Something has to hold the corner of a cloth window panel to an upright steel pole, at whatever height the hunter picks, and let go again without tools or noise worth hearing.

The pole is round, 19 mm across and powder coated. A 25 mm wide strap from the panel is sewn to your part on the side facing it. The seam needs a flat 10 mm wide, centred on the pole, its outer face about 10 mm from the pole's axis.

Along the pole it carries roughly 6 N, a share of the panel's weight. In a gale the strap pulls sideways with 80 N. It works in rain and frost, with gloves on. Twelve per shelter makes 18,000 a year.

Any height, no tools: that points to a band that grips by being pulled tight. The cuff is a strip of hook-and-loop tape, 25 mm wide to match the strap sewn to it.

It goes one and a half times round the pole. The extra half turn is the closure: about 34 mm of overlap, or some 850 mm² of tape in shear. A single turn would leave nothing to fasten. Drawn 0.2 mm into the pole's surface line, it holds the 6 N by friction. That grip on wet powder coat, and the closure's hold at 80 N, are to be tested.

On the panel's side, where the tape lies single, it has a 10 mm flat, so that the strap can be sewn on without a pucker.

The tape is hot cut, which seals its ends, and then sewn. Opened, it moves to a new height; its rip on opening can be heard, so the call for quiet is missed. That is the price of a simple closure.

The model, in CadQuery:

```python
"""Window cuff."""

import math
import cadquery as cq

ROUND = 19
WEBBING = 25
CLOTH = 1  # for webbing, and for flame-retardant, PU-coated polyester that is really half as thick
SEAM = CLOTH + 0.1
EASE = 3
CINCH, CUFF_FLAT = 0.2, 10  # how far cloth is pulled into a pole; where a cuff is sewn on
CUFF_Y = ROUND / 2 - CINCH + CLOTH


def heading(a, b, t=CLOTH):
    """The direction of the straight between two stations of a route, in radians."""
    ra, rb = (p[2] + math.copysign(t / 2, p[2]) if len(p) > 2 else 0 for p in (a, b))
    return math.atan2(b[1] - a[1], b[0] - a[0]) - math.asin((rb - ra) / math.dist(a[:2], b[:2]))


def side_of(route, left, t=CLOTH):
    """The ends of the straights that run along a route, so far to the left of its middle."""
    def point(p, angle):
        off = left - (p[2] + math.copysign(t / 2, p[2]) if len(p) > 2 else 0)
        return p[0] - off * math.sin(angle), p[1] + off * math.cos(angle)

    straights = []
    for a, b in zip(route, route[1:]):
        angle = heading(a, b, t)
        straights.append((point(a, angle), point(b, angle)))
    return straights


def band(route, width, t=CLOTH, plane="XY"):
    """Sheet that follows a route in the plane, with its width centred on the plane."""
    way_back = [(x, y, *(-r for r in bend)) for x, y, *bend in reversed(route)]
    there, back = side_of(route, t / 2, t), side_of(way_back, t / 2, t)

    profile = cq.Workplane(plane).moveTo(*there[0][0]).lineTo(*there[0][1])
    for start, end in there[1:]:
        profile = profile.tangentArcPoint(start, relative=False).lineTo(*end)
    profile = profile.lineTo(*back[0][0]).lineTo(*back[0][1])
    for start, end in back[1:]:
        profile = profile.tangentArcPoint(start, relative=False).lineTo(*end)
    return profile.close().extrude(width / 2, both=True)


radius = ROUND / 2 - CINCH
reach = CUFF_Y - CLOTH

flat_side = [(s * CUFF_FLAT / 2, reach - EASE, EASE) for s in (1, -1)]
route = [(-radius - CLOTH / 2, SEAM), (0, 0, radius), *flat_side, (0, 0, radius + SEAM), (radius + SEAM + CLOTH / 2, SEAM)]

result = band(route, WEBBING)
```
